- Eight struts hold up a robot arm's base plate and the cover round it: four upright legs and four level arms. One piece for both would suit the shop.
- Legs: from the top of a frame tube, 30 mm wide, to the underside of a 15 mm plate 250 mm above. Their axes stand on a grid of 210 x 162 mm.
- Level arms: each starts on the outer side of a leg, whose axis is 81 mm from the robot's middle, and ends at a cover rail 346 mm from it. They carry only sheet covers.
- Worst load: the arm's base brake snaps in with 303 N m about the vertical, shared by four legs; a tipping jolt puts 1.0 kN along one leg.
- Both ends get welded on, and the frame is then oven-coated.
- 320 a year.

A leg is fixed at both ends and pushed sideways at the top. The grid puts each leg 133 mm from the centre, so 303 N m gives 303 / (4 x 0.133) = 570 N a leg. Over half of 250 mm, and taken across both axes of the section, that is about 53 MPa in a 30 x 30 x 2 tube. S235 bears that easily.

The 30 mm width does a second job. From a leg's outer face, 96 mm out, to the rail at 346 is 250 mm, the same as the leg's height. One sawn length therefore serves in all eight places, and can't be mixed up at the welding table.

A 5 mm hole vents the closed tube in the oven. It sits at mid-length, where the bending of a leg passes through zero.

The model, in OpenSCAD:

```openscad
// Post. It is drawn lying along Y, with its middle at the origin and its vent toward +Z.

$fn = 96;

TUBE = 30;
TUBE_WALL = 2;
TUBE_R = 3;
POST_L = 250;
VENT_D = 5;
eps = 0.5;

module rounded_square(size, r) {
    offset(r) square(size - 2 * r, center = true);
}

module square_tube(length) {
    rotate([90, 0, 0])
        linear_extrude(length, center = true)
            difference() {
                rounded_square(TUBE, TUBE_R);
                rounded_square(TUBE - 2 * TUBE_WALL, TUBE_R - TUBE_WALL);
            }
}

difference() {
    square_tube(POST_L);
    // vent
    translate([0, 0, TUBE / 2 - TUBE_WALL - eps])
        cylinder(d = VENT_D, h = TUBE_WALL + 2 * eps);
}
```
